Needed: 120 a year of the piece that carries a short gear shaft where it passes from a gear case into a spindle block, and that lines the two housings up.

Datum: the joint face between block and case, on the shaft's axis; plus is toward the case.

- Block: bore 56 mm, 18 mm deep. Case: bore 78 mm, 12 mm deep, then a 76 mm chamber.
- Four screws outside this piece pull case and block together.
- Two 6202 bearings (35 x 11 outside), front faces at -13 and +9. The shaft has a collar between them.
- A mitre gear ends at -21; a spur wheel begins at +28. Spacers of 21 mm diameter reach from the gears to the inner rings.
- Peak shaft torque is 14 N m, which puts about 1.1 kN on the front bearing.
- Both gear chambers hold grease, which must not leak out at the joint.

Both gear meshes depend on the shaft's axis, so one sleeve holds both bearings and fits both housings. It is turned from thick C45 tube.

The front spigot is 55.97 mm and reaches 16 mm into the block. The collar is 77.97 mm and 12 mm long, so it fills the case's recess and the case traps it when the screws are tightened. It needs no screws of its own. Each spigot has an O-ring, at -8 and +6, so grease can't reach the joint from either side.

The 35 mm seat runs from the rear to a shoulder at -13, so both bearings sit in a single bore. The shoulder's 30 mm opening passes the 21 mm spacer. A circlip groove at +20 holds the rear bearing, and the shaft's collar sits between the two inner rings.

Behind the collar a 48 mm neck carries the seat on to +25, 3 mm short of the spur wheel. Its wall is 6.5 mm, and 5.5 mm at the circlip groove.

CAD program (FreeCAD, mm):

```python
"""Input sleeve."""

import FreeCAD as App
import Part
from FreeCAD import Vector

SLIP = 0.03  # clearance of a spigot
LEAD_IN = 0.5
EDGE = 0.3
BEARINGS = {6004: (20, 42, 12), 6005: (25, 47, 12), 6202: (15, 35, 11)}
CIRCLIPS = {15: (14.3, 1, 3.6, 2.2), 17: (16.2, 1, 3.8, 2.3), 20: (19, 1.2, 4, 2.6), 35: (37, 1.5, 5.4, 3.4)}  # DIN 471, 472: groove, thickness, lug, width
ORING_DEEP = 1.5
ORING_WIDE = 2.65
BLOCK_REAR = 56
CHAMBER_D = 56
MITRE_PINION_BACK = 35
SPACER_L = 8
INPUT_BEARING_Y = (MITRE_PINION_BACK + SPACER_L, 65)
SLEEVE_FRONT, SLEEVE_D, SLEEVE_FLANGE, SLEEVE_NECK, SLEEVE_REAR = 16, 78, 12, 48, 25
SLEEVE_RINGS = ((CHAMBER_D, -8), (SLEEVE_D, 6))


def half_section(*corners):
    """Half the section of a round piece. Corners: (diameter, z) or (diameter, z, chamfer)."""
    points, out = [Vector(c[0] / 2, 0, c[1]) for c in corners], []
    for k, (corner, point) in enumerate(zip(corners, points)):
        if len(corner) > 2:
            out += [point + (other - point).normalize() * corner[2] for other in (points[k - 1], points[(k + 1) % len(points)])]
        else:
            out.append(point)
    return Part.Face(Part.makePolygon(out + out[:1]))


def groove(d, root, start, width):
    """Corners of a groove in the diameter d; a negative width runs toward -z."""
    return [(d, start), (root, start), (root, start + width), (d, start + width)]


def ring_groove(d, middle):
    """Corners of an O-ring's groove in a spigot of the nominal diameter d, in rising order."""
    return groove(d - SLIP, d - 2 * ORING_DEEP, middle - ORING_WIDE / 2, ORING_WIDE)


def clip_groove(d, face, way):
    """Corners of the circlip groove that begins at a face and lies on its way side, in rising order."""
    root, thick = CIRCLIPS[round(d)][:2]
    return groove(d, root, face if way > 0 else face - thick - 0.1, thick + 0.1)


small, large, seat = CHAMBER_D - SLIP, SLEEVE_D - SLIP, BEARINGS[6202][1]
rings = [ring_groove(d, z) for d, z in SLEEVE_RINGS]
shoulder, clip = INPUT_BEARING_Y[0] - BLOCK_REAR, INPUT_BEARING_Y[1] + BEARINGS[6202][2] - BLOCK_REAR
sleeve = half_section(
    (small, -SLEEVE_FRONT, 1), *rings[0], (small, 0), (large, 0, EDGE), *rings[1], (large, SLEEVE_FLANGE, LEAD_IN), (SLEEVE_NECK, SLEEVE_FLANGE), (SLEEVE_NECK, SLEEVE_REAR, LEAD_IN),
    (seat, SLEEVE_REAR, LEAD_IN), *clip_groove(seat, clip, 1)[::-1], (seat, shoulder), (seat - 5, shoulder), (seat - 5, -SLEEVE_FRONT, EDGE),
).revolve(Vector(0, 0, 0), Vector(0, 0, 1), 360)

result = sleeve
Part.show(result)
```
